Inside a sealed SF6 switch, a cloth bag of molecular sieve, 60 x 70 x 30 mm and 80 g, takes up moisture and arc by-products for the life of the switch. Design what holds it under the roof. The only fixing is the underside of a steel bar 30 mm wide, with two M8 threads 86 mm apart along it; the bolts carry washers 18 mm across. The bag's 60 mm side lies along the bar. Gas must reach the bag freely, nothing may shake loose when the switch slams, and the bag goes in just before the tank is welded shut. We build 800 switches a year.

The bag weighs only 80 g, so the cage needs shape more than strength: 1 mm stainless sheet, laser-cut and folded, which stands up to the gas and needs no coating.

It is an open box, 60 x 70 x 30 mm inside, that hangs mouth upward. The bar closes the middle of the mouth and holds the bag in. The mouth is wider than the 30 mm bar, so gas also enters on both sides of it. Twenty holes of 6 mm in the floor let gas through from below; they are far smaller than the bag.

Two walls end in feet that turn outward, with 9 mm holes 86 mm apart. The washers clear the walls by 3 mm, which leaves room for the bends. The other two walls are plain flaps. Walls stop short of each other at the corners, so six bends finish the piece and nothing is welded.

CAD program (OpenSCAD, mm):

```openscad
// Absorber cage, drawn upside down: its feet meet the bar at z = 0, and its floor is on top.

$fn = 96;

CAGE_SCREW_X = [10, 96];
CAGE_L = 60;
CAGE_W = 70;
CAGE_H = 30;
CAGE_T = 1;

x = (CAGE_L + CAGE_T) / 2;
y = (CAGE_W + CAGE_T) / 2;
top = CAGE_H + CAGE_T / 2;
pitch = CAGE_SCREW_X[1] - CAGE_SCREW_X[0];
foot = pitch / 2 + 10;
spare = 10;  // outline beyond the ends of a sheet, trimmed off
eps = 1;

// The right half of an outline, completed by its left half.
function mirrored(points) = concat(
    points,
    [for (i = [len(points) - 1 : -1 : 0]) [-points[i][0], points[i][1]]]
);

// Rounds all corners of an outline, outer and inner ones.
module rounded(r) {
    offset(r = -r) offset(delta = r)
        offset(r = r) offset(delta = -r)
            children();
}

// The section of a sheet whose middle runs along a closed outline, bent to an inner radius.
module strip(points, thickness, radius) {
    difference() {
        offset(delta = thickness / 2)
            rounded(radius + thickness / 2) polygon(points);
        offset(delta = -thickness / 2)
            rounded(radius + thickness / 2) polygon(points);
    }
}

// Top, two sides and the feet
module footed_sheet() {
    rotate([90, 0, 0])
        linear_extrude(CAGE_W - 4, center = true)
            intersection() {
                strip(mirrored([
                    [foot + spare, -spare],
                    [foot + spare, CAGE_T / 2],
                    [x, CAGE_T / 2],
                    [x, top]
                ]), CAGE_T, CAGE_T);
                translate([-foot, -eps])
                    square([2 * foot, top + CAGE_T + 2 * eps]);
            }
}

// Top and the other two sides
module plain_sheet() {
    rotate([90, 0, 90])
        linear_extrude(CAGE_L - 4, center = true)
            intersection() {
                strip(mirrored([[y, -spare], [y, top]]), CAGE_T, CAGE_T);
                translate([-y - CAGE_T, 0])
                    square([2 * (y + CAGE_T), top + CAGE_T + eps]);
            }
}

difference() {
    union() {
        footed_sheet();
        plain_sheet();
    }
    for (i = [-1.5 : 1.5], j = [-2 : 2])
        translate([12 * i, 12 * j, -eps])
            cylinder(d = 6, h = top + CAGE_T + 2 * eps);
    for (side = [-1, 1])
        translate([side * pitch / 2, 0, -eps])
            cylinder(d = 9, h = CAGE_T + 2 * eps);
}
```
